Nitrogen or argon enters a glove box, and each of its two transfer chambers, through a hose fitting in a clear wall panel.

- Datum: the fitting's axis and the panel's inner face. The panel is 3 or 5 mm thick, with a 65 mm hole.
- A sponge ring, 88 mm outside and 65 mm inside, seals against the inner face. It is 2 mm thick when squeezed, at about 50 kPa: 2764 mm² × 0.05 = 138 N.
- A hand nut, M64 x 2 and 16 mm high, tightens against the outer face.
- Frame lips stand 48 mm from the axis on both sides of the panel.
- Outside, a soft PVC hose of 9 mm bore is pushed on by hand and must stay on.
- Flow 20 L/min, through a passage of at least 5 mm.
- -20 to +70 °C; chemical vapours inside.
- Three per box, 300 a year.

Three hundred a year do not justify a mould with a large thread, so the fitting is turned from polypropylene rod, which resists chemical vapours. The rod must be an impact copolymer, as the common homopolymer turns brittle near 0 °C and the thin hose tail could snap at -20 °C.

A flange 90 mm across and 6 mm thick covers the 88 mm sponge ring and stays 3 mm clear of the frame lips. The M64 x 2 neck is 26 mm long. Sponge, thickest panel and nut need 2 + 5 + 16 = 23 mm, so the nut is always fully engaged. A relief 4 mm wide at the flange lets the threading tool run out. Even on a 3 mm panel the nut starts 5 mm up, beyond the relief.

The hose tail is 22 mm long. Its 9.3 mm stem fits the hose snugly, and a 10.5 mm barb stretches it by 17%. The barb slopes towards the tip for pushing on and has a square back that grips.

The 6 mm passage leaves 1.65 mm of wall in the stem. At 20 L/min the gas moves at 3.3×10⁻⁴ / 2.8×10⁻⁵ = 12 m/s. On the flange side it opens into a 36 mm pocket, 16 + 6 = 22 mm deep. That is too short to slow the jet, whose core keeps its speed for about six bores, 36 mm. The brief sets no limit on the jet's speed, so the pocket should be left out: the 6 mm passage then runs right through, and a boring cut is saved.

The part in OpenSCAD (millimetres):

```openscad
// Inlet. z = 0 is the flange's sealing face, 2 mm inside the panel's inner face; +z points out to the hose.

$fn = 192;
eps = 0.01;

RELIEF_W = 4;
RELIEF_DEEP = 1.5;
FITTING_D = 90;
FITTING_FLANGE = 6;
FITTING_BORE = 36;
FITTING_NECK = 26;
FITTING_THREAD = 64;  // M64 x 2
INLET_TAIL = [9.3, 10.5, 22, 6];  // stem, crest, length, bore
INLET_POCKET = 16;  // depth from the sealing face

module threaded_neck(thread, length) {
    r = thread / 2;
    rotate_extrude()
        polygon([
            [0, -eps],
            [r - RELIEF_DEEP, -eps],
            [r - RELIEF_DEEP, RELIEF_W],
            [r, RELIEF_W],
            [r, length - RELIEF_DEEP],
            [r - RELIEF_DEEP, length],
            [0, length]
        ]);
}

module bulkhead(neck) {
    r = FITTING_D / 2;
    rotate_extrude()
        polygon([
            [0, -FITTING_FLANGE],
            [r - RELIEF_DEEP, -FITTING_FLANGE],
            [r, -FITTING_FLANGE + RELIEF_DEEP],
            [r, 0],
            [0, 0]
        ]);
    threaded_neck(FITTING_THREAD, neck);
}

// Hose tail, turned from its half section: [radius, height].
module barb(tail) {
    stem = tail[0];
    crest = tail[1];
    tip = FITTING_NECK + tail[2];
    rotate_extrude()
        polygon([
            [0, tip],
            [stem / 2, tip],
            [crest / 2, tip - 5],
            [crest / 2, tip - 6],
            [stem / 2, tip - 6],
            [stem / 2, FITTING_NECK - eps],
            [0, FITTING_NECK - eps]
        ]);
}

tail = INLET_TAIL;

difference() {
    union() {
        bulkhead(FITTING_NECK);
        barb(tail);
    }
    translate([0, 0, -FITTING_FLANGE - eps])
        cylinder(d = tail[3], h = FITTING_FLANGE + FITTING_NECK + tail[2] + 2 * eps);
    translate([0, 0, -FITTING_FLANGE - eps])
        cylinder(d = FITTING_BORE, h = FITTING_FLANGE + INLET_POCKET + eps);
}
```
